This part closes the lower rear of a 540 mm wide robot, from 20 mm above the floor up to another cover that starts at 178 mm, and round both 70 mm corners to side covers that begin 74.5 mm in from the rear face. It comes off whenever the battery behind it is changed. Four posts with M5 threads end 1.5 mm inside the rear face, 158 mm either side of the centre line, 80 and 160 mm above the floor. It carries a rubber safety edge, 396 × 25 mm, on two M5 studs 300 mm apart at 42 mm above the floor; the edge's lead enters at the same height, 185 mm to the left. The edge has switched by the time it is pushed with 150 N. Volume: 200 a year.

The cover must come off quickly and stand knocks, so it is one piece with four screws. Sheet steel dents where plastic would crack, and 200 a year would not repay a mould. It is 1.5 mm DC01, laser-cut flat, rolled at both corners to 70 mm and powder coated.

It is 157.5 mm high, which leaves a 0.5 mm seam under the cover above. Each side ends in a 4 mm flat beyond the corner, to meet the side cover in line.

The safety edge hangs 38 mm below the lower posts. At 150 N that bends the sheet with 5.7 Nm, about 38 MPa if it spreads over the edge's 396 mm length. Its stiffness between the posts is to be tested. Studs and posts have 5.5 mm holes, and the lead an 8 mm one. Thirteen upright slots, 5 × 40 mm, open the battery's bay to the air.

The part in build123d (millimetres):

```python
"""Tail cover. z = 0 is its lower edge, 20 above the floor, and its rear face is at y = 425; the heights in the constants are from the floor."""

import math
from build123d import *

def both(*points):
    """Each point on the right (-x) and on the left (+x)."""
    return [(side * x, y) for x, y in points for side in (-1, 1)]


def polar(r, angle):
    return r * math.cos(math.radians(angle)), r * math.sin(math.radians(angle))


CLEAR = {3: 3.4, 4: 4.5, 5: 5.5, 6: 6.6, 8: 9, 10: 11}
WIDTH, LENGTH, CLEARANCE, SKIN, SEAM = 540, 850, 20, 1.5, 0.5
END_LAND = 4
REAR_R = 70
REAR_END = LENGTH / 2 - REAR_R - END_LAND
SLOT_Z = 178
EDGE_Z = 42
EDGE_STUD_X = 150
EDGE_LEAD_X = 185
TAIL_POSTS = both((158, 80), (158, 160))
EDGE_LEAD_D = 8


def walk(run, inset=0):
    """The edges of a bent sheet's section, inset to the left. A run is (start, heading, steps); a step is a flat length, or (angle, radius) for a bend."""
    (x, y), heading, steps = run
    at, edges = Vector(x, y), []
    for step in steps:
        left = Vector(polar(1, heading + 90))
        if isinstance(step, tuple):
            angle, radius = step
            centre = at + left * math.copysign(radius, angle)
            swing = lambda point, part: centre + (point - centre).rotate(Axis.Z, angle * part)
            edges.append(Edge.make_three_point_arc(*[swing(at + left * inset, part) for part in (0, 0.5, 1)]))
            at, heading = swing(at, 1), heading + angle
        else:
            ahead = at + Vector(polar(step, heading))
            edges.append(Edge.make_line(at + left * inset, ahead + left * inset))
            at = ahead
    return edges


def bent_section(run, t):
    under, over = walk(run), walk(run, t)
    face = Face(Wire([*under, Edge.make_line(under[-1] @ 1, over[-1] @ 1), *over, Edge.make_line(over[0] @ 0, under[0] @ 0)]))
    return face if face.normal_at().Z > 0 else -face


REAR_RUN = (WIDTH / 2, REAR_END), 90, [END_LAND, (90, REAR_R), WIDTH - 2 * REAR_R, (90, REAR_R), END_LAND]


def rear_face(z0):
    return Plane.XZ.offset(-LENGTH / 2).shift_origin((0, LENGTH / 2, -z0))


with BuildPart() as cover:
    extrude(bent_section(REAR_RUN, SKIN), SLOT_Z - SEAM - CLEARANCE)
    with BuildSketch(rear_face(CLEARANCE)):
        with Locations(*TAIL_POSTS, *both((EDGE_STUD_X, EDGE_Z))):
            Circle(CLEAR[5] / 2)
        with Locations((EDGE_LEAD_X, EDGE_Z)):
            Circle(EDGE_LEAD_D / 2)
        with Locations((0, 140)), GridLocations(16, 0, 13, 1):
            SlotOverall(40, 5, rotation=90)
    extrude(amount=SKIN, mode=Mode.SUBTRACT)

result = cover.part
```
